An air cylinder presses a pad against a sofa's back. Between the two sits this piece, which joins piston rod, guide rods and pad holder. The datum is the piston rod's axis.

- Piston rod: M12x1.25 thread, secured by a lock nut behind the piece.
- Two 12 mm guide rods end on the rear face, 50 mm above and below the datum, each with an M6 thread in its end for a 25 mm screw.
- The pad holder's flat base, 48 x 46 mm, lies on the front. Two M6 screws from behind hold it, at (-17, -15) and (17, 15) mm.
- A cable clip with an M6 screw sits on the outer edge, 30 mm above the datum. Left and right units have opposite outer edges.
- Load: 300 N, up to 69 mm off the axis, 25 times a minute.
- Indoors. 60 a year.

Off-centre pressing is the worst case: 300 N at 69 makes 21 N m. Across the centre hole, a plate 60 wide and 12 thick keeps 48 of width, or 1,152 mm³, so the stress stays below 20 MPa.

The piece is S235 flat bar, sawn to 130, which leaves 15 beyond each guide rod's centre. The piston rod screws right through the 12 thickness, and its nut locks it from behind. Plain 6.6 holes take the screws of the guide rods and the pad holder. The 25 screws find 13 of thread in the rods. The holder's two screws lie on a diagonal, where their heads clear the lock nut by about 7.

Both long edges have the M6 thread for the clip, though only one is used. One piece therefore serves left and right. It is painted, with its fitting faces masked.

The model, in CadQuery:

```python
"""Back push plate. The piston rod's axis is z, the rear face lies on z = 0 and y points up; seen from the front, x points right."""

import cadquery as cq

SIDES = (-1, 1)
PITCH = {4: 0.7, 5: 0.8, 6: 1, 8: 1.25, 10: 1.5, 12: 1.75, 16: 2, 20: 2.5, 27: 3}
CLEAR = {4: 4.5, 5: 5.5, 6: 6.6, 8: 9, 10: 11, 12: 13.5}
PUSH_ROD_PITCH = 100
PUSH_PLATE_W = 60
PUSH_PLATE_H = 130
PUSH_PLATE_T = 12
PUSH_CLIP_Y = 30


def pair(across, along=0):
    """Two places that lie opposite each other."""
    return [(side * across / 2, side * along / 2) for side in SIDES]


LUG_HOLES = pair(34, 30)


def tap(place, m, depth):
    """Blind thread; the drill goes three pitches further."""
    pitch = PITCH[m]
    thread = cq.Workplane(place).circle(m / 2).extrude(-depth)
    drill = cq.Workplane(place).circle(round(m - pitch + 0.01, 1) / 2).extrude(-(depth + 3 * pitch))
    return thread.union(drill)


def push_clip_place(side):
    return cq.Plane(
        origin=(side * PUSH_PLATE_W / 2, PUSH_CLIP_Y, PUSH_PLATE_T / 2),
        xDir=(0, 0, 1),
        normal=(side, 0, 0),
    )


part = (
    cq.Workplane("XY")
    .box(PUSH_PLATE_W, PUSH_PLATE_H, PUSH_PLATE_T, centered=(True, True, False))
    .faces(">Z")
    .workplane(origin=(0, 0, 0))
    .hole(12)  # the piston rod's M12x1.25
    .faces(">Z")
    .workplane(origin=(0, 0, 0))
    .pushPoints(pair(0, PUSH_ROD_PITCH) + LUG_HOLES)
    .hole(CLEAR[6])
)
for side in SIDES:
    part = part.cut(tap(push_clip_place(side), 6, 9))  # the outer one takes the cable clip

result = part
```
